Four air-driven bolts pull a hinged head down onto its columns. Each enters a lug on the head, and I need the seat it bears on: 80 a year.

Datum: the lug's outer face and the axis of its 28 mm bore, which runs through 35 mm of steel. The bolt comes in horizontally with its axis 0.3 mm below the bore's. Its shank is 19.96 across. From 4 mm inside the face it tapers by 1 mm in diameter per 5 mm of length, down to its tip 28 mm inside.

The bolt must press on the lower side only, so that pushing it in draws the head down. That load reaches 3 kN. It slides in and out at every opening, in clean, nearly dry conditions, and the seat must not creep out of the lug.

The seat must match the bolt's cone along a line at the bottom and clear it elsewhere. Its bore has the same 1:5 taper, but is 0.3 mm larger in radius. With the axes 0.3 mm apart, the two cones then touch exactly along the lower side.

The bore narrows from 21.36 mm at the lug's face to 15.36 mm over a length of 30 mm, so it supports the bolt's whole cone. The outside is 28.03 mm, a light press fit in the 28 mm bore. Its last 2 mm taper to 27 mm to start it straight. The thinnest wall, at the mouth, is 3.3 mm.

The contact slides under load with little grease, so wear decides the material: bearing steel, turned, hardened to 60 HRC, then ground outside and in the cone. A separate bush keeps the lug soft and machinable, and can be replaced.

The model, in build123d:

```python
"""Lock bush. Z runs along its axis from the bolt's air cylinder into the lug, whose outer face lies at Z = 62."""

import math
from functools import cache
from build123d import *

def pm(half, centre=0):
    """Two places, half to each side of centre."""
    return centre - half, centre + half


COLUMN_X = 418
COLUMN_W = 60
COLUMN_IN, COLUMN_OUT = pm(COLUMN_W / 2, COLUMN_X)
LOCK_D = 20
LOCK_TRAVEL = 30
LUG_X = 371
LOCK_TIP, LOCK_CONE, LOCK_TAPER = COLUMN_W + LOCK_TRAVEL, 24, 1 / 5  # 1080 N on the cone draws the head on its column with 2.4 kN, and it holds without air
LOCK_DRAW = 0.3


def outline(points):
    """A face inside the corners (u, v) or (u, v, radius)."""
    runs = []
    for before, here, after in zip(points[-1:] + points[:-1], points, points[1:] + points[:1]):
        corner, radius = Vector(here[:2]), here[2] if len(here) > 2 else 0
        a, b = (Vector(before[:2]) - corner).normalized(), (Vector(after[:2]) - corner).normalized()
        half = math.radians(a.get_angle(b)) / 2
        leg = radius / math.tan(half)
        runs.append([corner + a * leg, corner + (a + b).normalized() * (radius / math.sin(half) - radius), corner + b * leg] if radius else [corner])
    edges = []
    for run, following in zip(runs, runs[1:] + runs[:1]):
        if len(run) == 3:
            edges.append(Edge.make_three_point_arc(*run))
        if (run[-1] - following[0]).length > 1e-6:
            edges.append(Edge.make_line(run[-1], following[0]))
    return Face(Wire(edges))


def revolved(points, mode=Mode.ADD):
    """Turns an outline (r, z) about Z."""
    add(Solid.revolve(Plane.XZ * outline(points), 360, Axis.Z), mode=mode)


def lock_cone(z):
    """The radius of a lock bolt's cone, this far from its cylinder."""
    return LOCK_D / 2 - 0.02 - (z - LOCK_TIP + LOCK_CONE) * LOCK_TAPER / 2


@cache
def make_lock_bush():
    mouth, end = pm(15, COLUMN_OUT - LUG_X)
    with BuildPart() as p:
        revolved([(lock_cone(mouth) + LOCK_DRAW, mouth), (14.015, mouth), (14.015, end - 2), (13.5, end), (lock_cone(end) + LOCK_DRAW, end)])
    return p.part


result = make_lock_bush()
```
